Inside each wrist joint of a robot arm, four thin wires pass through a hollow motor shaft that spins at up to 3,000 rpm. We need a tube that keeps them off it and also carries the magnet ring that reports the joint's output angle. The tube turns slowly with the output.

Distances run from the end face of the output flange's hub, toward the electronics:
- Flange: a 9.5 mm bore, 19.5 mm deep behind the datum, is the tube's only support. A plastic wire guide, over which the wires leave, fills the far 4 mm of it.
- Motor shaft: 11.7 mm bore, from 2.5 to 56.2 mm.
- Circuit board: 13 mm hole, from 57.5 to 59.1 mm.
- Magnet ring: 8 mm bore, 3 mm wide, starting at 60.4 mm, with a selected shim of about 1 mm under it. It must be removable.

The wires form a 2.1 mm bundle and twist a full turn each way. Make 12,000 a year.

A tube held at one end has to be straight and firmly seated. I use drawn 6061-T6 tube, 11.11 mm outside and 5.7 mm inside, and turn only its ends. The drawn surface is good enough for the stretch in the motor shaft, where it has 0.29 mm of air all round.

The flange end is turned to 9.54 mm over 15 mm. That is 0.04 mm of press in the 9.5 mm bore, and the shoulder behind it stops on the hub's face, which squares the tube and sets its height.

At the other end a second shoulder, at 59.4 mm, carries the shim and magnet ring. The 8 mm end beyond it has a 0.5 mm pitch thread, so a thin nut clamps the ring and lets it off again.

The 5.7 mm bore leaves the 2.1 mm bundle loose, so each wire can twist by itself. Its edges are chamfered.

The part in CadQuery (millimetres):

```python
"""Small cable tube. Z runs toward the electronics; the end face of the flange's hub lies at Z = -31.5."""

import cadquery as cq

web = (-51, -45)
gear = (-39, -28, -24, -16)
plate = (10, 13)
tube_d = 11.112
tube_bore = 5.7
tube_seat_d = 9.5
nose_seal = (14, 20, 3)
tube_thread = (8, 0.5)

TUBE_PRESS = 0.04
BREAK = 0.4  # chamfer on edges and lead-ins
BOARD_T = 1.6
BOARD_POST = 13
OUTPUT_RING_W, RING_NUT_W = 3, 2
READER_GAP = 1.3  # from a magnet ring to the board: 0.9 of reader and 0.4 of air
OUTPUT_SHIM = 1  # under the magnet ring; chosen for each joint, within 0.8 of this
GUIDE_SPIGOT = 4  # the bell mouth of a cable tube

board_z = plate[1] + BOARD_POST
ring_z = board_z + BOARD_T + READER_GAP
shim_z = ring_z - OUTPUT_SHIM
tube_top = ring_z + OUTPUT_RING_W + RING_NUT_W + 1.3
nose_z = gear[1] + 2 - nose_seal[2]
tube_seat_z = (web[0] + GUIDE_SPIGOT + 0.5, nose_z - 2.5)

# Pressed into the output flange up to a shoulder, and held by that alone: it runs out by 0.1 at most, and stands 0.3 clear in the rotor shaft.
# A nut clamps the output's magnet ring and its shim on the other shoulder.
bore, r, spigot, seat = tube_bore / 2, tube_d / 2, (tube_seat_d + TUBE_PRESS) / 2, tube_thread[0] / 2
foot, hub = tube_seat_z
points = [
    (bore, foot + 0.3),
    (bore + 0.3, foot),
    (spigot - BREAK, foot),
    (spigot, foot + BREAK),
    (spigot, hub),
    (r, hub),
    (r, shim_z - 0.2),
    (r - 0.2, shim_z),
    (seat, shim_z),
    (seat, tube_top - BREAK),
    (seat - BREAK, tube_top),
    (bore + 0.3, tube_top),
    (bore, tube_top - 0.3),
]

result = cq.Workplane("XZ").polyline(points).close().revolve(360, (0, 0), (0, 1))
```
